We need the floor of a rinse tank for 200 mm wafers. The tank holds 37 litres of pure water with traces of acid, 290 mm deep, and should dump it in about 5 s.

Datum is the middle of the floor's underside, x to the right, y to the rear.

- Above: the tank's wall, 300 × 480 mm outside, 10 mm thick, with outer corners of 20 mm radius. A carrier rest stands inside it and bears a 5 kg batch.
- Below: a shelf with a recess of 301 × 481 mm, 5 mm deep, and a 220 mm opening in its middle.
- Dump: a plug comes up through that opening. Its O-ring, 140 mm inside and 150 mm outside, presses on the underside with up to 550 N.
- Filling: a 19.05 mm tube stub at x 110, y -180. It passes down through a 40 mm hole in the shelf.

The joints to wall and stub must be watertight. Build rate is 24 a year.

This floor is a valve seat as well as a tank bottom, so it stays one flat plate. I mill it from 10 mm HDPE sheet. HDPE bears water with traces of acid, and welds to a wall and stub of the same plastic.

The dump hole is 130 mm, in the middle. Its edge lies 5 mm inside the O-ring, which leaves a flat land for the seal. Water 0.3 m deep starts out at 2.4 m/s, so the tank empties in about 2 × 0.037 / (0.6 × 0.0133 × 2.4) = 4 s through the bore alone. The carrier rest above will slow this, so the time is to be tested.

The outline is 300 × 480 mm with 20 mm corners. It is flush with the wall for an outside weld, and drops into the shelf's recess with 0.5 mm a side. Under the water's weight only a ring 45 mm wide round the dump hole is unsupported. But the shelf can't hold the floor down against the plug. Taken as a 280 mm disc held at its rim, with HDPE at 900 MPa, the floor of an empty tank would bow up by about 0.67 × 550 × 140² / (900 × 10³) = 8 mm. So the plug's rod must be set to end its stroke with the plug's face level with the floor's underside; the floor can then rise no further than the O-ring's squeeze. The 19.05 mm hole for the filling stub goes straight through.

CAD program (CadQuery, mm):

```python
"""Rinser floor."""

import cadquery as cq

TANK_PITCH = 600
PLATE = 10
RINSER_U = TANK_PITCH / 2
TANK = (280, 460, 300)
TANK_R = 10
DUMP_D = 130
PIPE_D = 19.05
WATER_VALVE_AT = (RINSER_U + 110, 480)
INLET_V = -180
FILL_AT = (WATER_VALVE_AT[0] - RINSER_U, INLET_V)

inside = TANK

result = (
    cq.Workplane("XY")
    .box(inside[0] + 2 * PLATE, inside[1] + 2 * PLATE, PLATE, centered=(True, True, False))
    .edges("|Z")
    .fillet(TANK_R + PLATE)
    .cut(cq.Workplane("XY").circle(DUMP_D / 2).extrude(PLATE))
    .cut(cq.Workplane("XY").center(*FILL_AT).circle(PIPE_D / 2).extrude(PLATE))
)
```
